Wanted: the moving coil that opens a small wire clamp. It works in a steel pot of 17.4 mm bore and 8 mm depth, around a central magnet 12 mm in diameter that ends level with the pot's rim.

Take the pot's rim as zero, with depth positive. The coil sits on the flat face of a lever, at −2.5 mm when the clamp is shut. The lever turns about a pin 21.5 mm to the side of the pot's axis and at −4.5 mm. It swings 2°, carrying the coil deeper. Holding the clamp open takes 0.85 N at the coil, and the driver gives at most 0.25 A. The coil must never touch pot or magnet. Light weight helps, as the clamp moves at every bond. Room temperature.

The pot leaves a ring-shaped gap 2.7 mm wide, and the swing decides how much of it copper may fill. At 2° the coil's deep end shifts sideways by 0.33 mm. I leave 0.65 mm on both sides, so 0.32 mm remains at the worst place. That gives a winding of 13.3 mm bore and 16.1 mm outside, with a 1.4 mm wall.

It is wound from enamelled copper and bonded into a self-supporting tube. A bobbin would take room from the copper and add weight.

At 7 mm long it reaches 4.5 mm into the pot when shut. Open, its outermost edge goes 1 mm deeper and still clears the floor by about 2.5 mm. Whether it gives 0.85 N within 0.25 A has to be tested on the first winding.

The model, in OpenSCAD:

```openscad
// Clamp coil. z = 0 is its end on the lever, at -2.5 from the pot's rim when shut; z runs into the pot.

$fn = 96;

CLAMP_COIL_D = 16.1;
CLAMP_COIL_BORE = 13.3;
CLAMP_COIL_L = 7;
eps = 0.01;

module rod(d, length) {
    cylinder(d = d, h = length);
}

module bore(d, depth) {
    translate([0, 0, -eps])
        rod(d, depth + 2 * eps);
}

outside = CLAMP_COIL_D;
inside = CLAMP_COIL_BORE;
length = CLAMP_COIL_L;

module sleeve() {
    difference() {
        rod(outside, length);
        bore(inside, length);
    }
}

sleeve();
```
